- Guards the wheels along one side of a mobile robot's base, and keeps feet out. Two a robot, 100 a year.
- Datum: the floor under the base's centre; x to the side, y forward.
- Base outline, which it follows: straight at x 315, with corners of 150 mm radius about x 165, y ±201.7, then slightly bowed ends. End skirts begin where the corners finish.
- Above, a plastic band begins at z 206. From y -155 to 155 its lip reaches down to z 200 behind the skirt, 1.8 mm in from the outline. Light strips lap 10 mm down outside the skirt at the corners, 0.2 mm off the outline.
- Inside, a flat steel rib at z 132 to 135 joins it to the chassis.
- A front caster swings 82 mm round x 180, y 265, and a rear one 64 mm round x 180, y -280.
- The floor has 8 mm sills and 3 degree ramps.
- Loads: kicks, and bumps from pallet trucks.
- One side comes off to change the battery.

I make the side and both its corners in one sheet. Separate corner pieces would put seams where bumps land, and leave more to take off for the battery.

The blank is 1.5 mm S235, about 840 mm long and 181 mm high. It is laser cut, and both ends are rolled to the 150 mm corner, round about 84 degrees. That stops 0.3 mm short of the corner's end, so two skirts leave a 0.6 mm seam. Steel dents under a kick where plastic would crack, and it welds straight to the rib, which stiffens it a little above mid-height.

A 1.5 mm wall also leaves only about 1.5 mm to the swinging front caster; there is no room for anything thick here. Nor is it enough for the kicks: taken as a flat strip 100 mm wide, the sheet bends 1.5 mm at the height of the caster's axle, 82 mm below the rib, under only about 50 N. So a kick on the corner, or the dent it leaves, can jam the caster, and the rear one has just 5 mm. I have asked the casters' designer to move the front ones 15 mm back, to y 250, and the rear ones 10 mm forward, to y -270; that leaves about 15 mm at each. The robot then tips forward with its centre of mass 220 mm ahead of the drive wheels' axle instead of 235, so I have asked the controller's designer to bring its forward limits for it back 15 mm too. Both changes must be settled before any skirt is made; the skirt's own shape stays the same. Nor is it sure yet that 15 mm is enough: the same strip stays bent from about 110 N. So a first skirt must be kicked, and bumped with a pallet truck, at both corners, and the casters must still swing freely. In use, a skirt dented deeper than that must be replaced.

The lower edge stands 25 mm off the floor, three times a sill's height, yet too low for a shoe. The upper edge ends at 206, under the band. People touch these edges, so they are brushed round before welding and powder coating.

CAD program (build123d, mm):

```python
"""Side skirt."""

import math
from build123d import *

SEAM = 0.6
BASE_W, BASE_L, CORNER_R, BOW_R = 630, 720, 150, 1800
CORNER_X = BASE_W / 2 - CORNER_R
BOW = math.degrees(math.asin(CORNER_X / (BOW_R - CORNER_R)))
CORNER_Y = BASE_L / 2 - BOW_R + (BOW_R - CORNER_R) * math.cos(math.radians(BOW))
SKIRT_Z = 25
BAND_Z = 206
SKIRT_T = 1.5
Z = Vector(0, 0, 1)
KEEP = Mode.INTERSECT
FAR = 900


def polar(r, angle):
    return r * math.cos(math.radians(angle)), r * math.sin(math.radians(angle))


def outline(points):
    """A face through corners (u, v) or (u, v, radius)."""
    spots, arcs = [Vector(p[0], p[1]) for p in points], []
    for k, p in enumerate(points):
        here, r = spots[k], p[2] if len(p) > 2 else 0
        a, b = (spots[k - 1] - here).normalized(), (spots[(k + 1) % len(spots)] - here).normalized()
        half = math.acos(max(-1, min(1, a.dot(b)))) / 2
        arcs.append((here + a * (r / math.tan(half)), here + (a + b).normalized() * (r / math.sin(half) - r), here + b * (r / math.tan(half))) if r else (here,))
    edges = []
    for arc, after in zip(arcs, arcs[1:] + arcs[:1]):
        edges += [Edge.make_three_point_arc(*arc)] if len(arc) > 1 else []
        edges.append(Edge.make_line(arc[-1], after[0]))
    return Face(Wire(edges))


def along_z(face, z0, z1, mode=Mode.ADD):
    return extrude(Plane.XY.offset(z0) * face, z1 - z0, dir=Z, mode=mode)


def plan(inset=0):
    """The base from above: straight sides, bowed ends and round corners."""
    r, bow, edges = CORNER_R - inset, BOW_R - inset, []
    for s in (1, -1):
        corner = lambda u, a: (s * (u * CORNER_X + polar(r, a)[0]), s * (CORNER_Y + polar(r, a)[1]))
        edges += [Edge.make_line((s * (CORNER_X + r), -s * CORNER_Y), corner(1, 0)), Edge.make_three_point_arc(corner(1, 0), corner(1, 45), corner(1, 90 - BOW)),
                  Edge.make_three_point_arc(corner(1, 90 - BOW), (0, s * (BASE_L / 2 - BOW_R + bow)), corner(-1, 90 + BOW)),
                  Edge.make_three_point_arc(corner(-1, 90 + BOW), corner(-1, 135), corner(-1, 180))]
    return Face(Wire(edges))


def hoop(outer, inner, z0, z1):
    """A wall all round the base, between two insets."""
    along_z(Face(plan(outer).outer_wire(), [plan(inner).outer_wire()]), z0, z1)


def on_corner(inset, angle):
    x, y = polar(CORNER_R - inset, angle)
    return CORNER_X + x, CORNER_Y + y


WRAP_ANGLE = 90 - BOW - math.degrees(SEAM / 2 / CORNER_R)  # a side skirt's way round each corner

x, y = on_corner(-50, WRAP_ANGLE)
with BuildPart() as part:
    hoop(0, SKIRT_T, SKIRT_Z, BAND_Z)
    along_z(outline([(CORNER_X, -CORNER_Y), (x, -y), (FAR, -y), (FAR, y), (x, y), (CORNER_X, CORNER_Y)]), 0, FAR, KEEP)

result = part.part
```
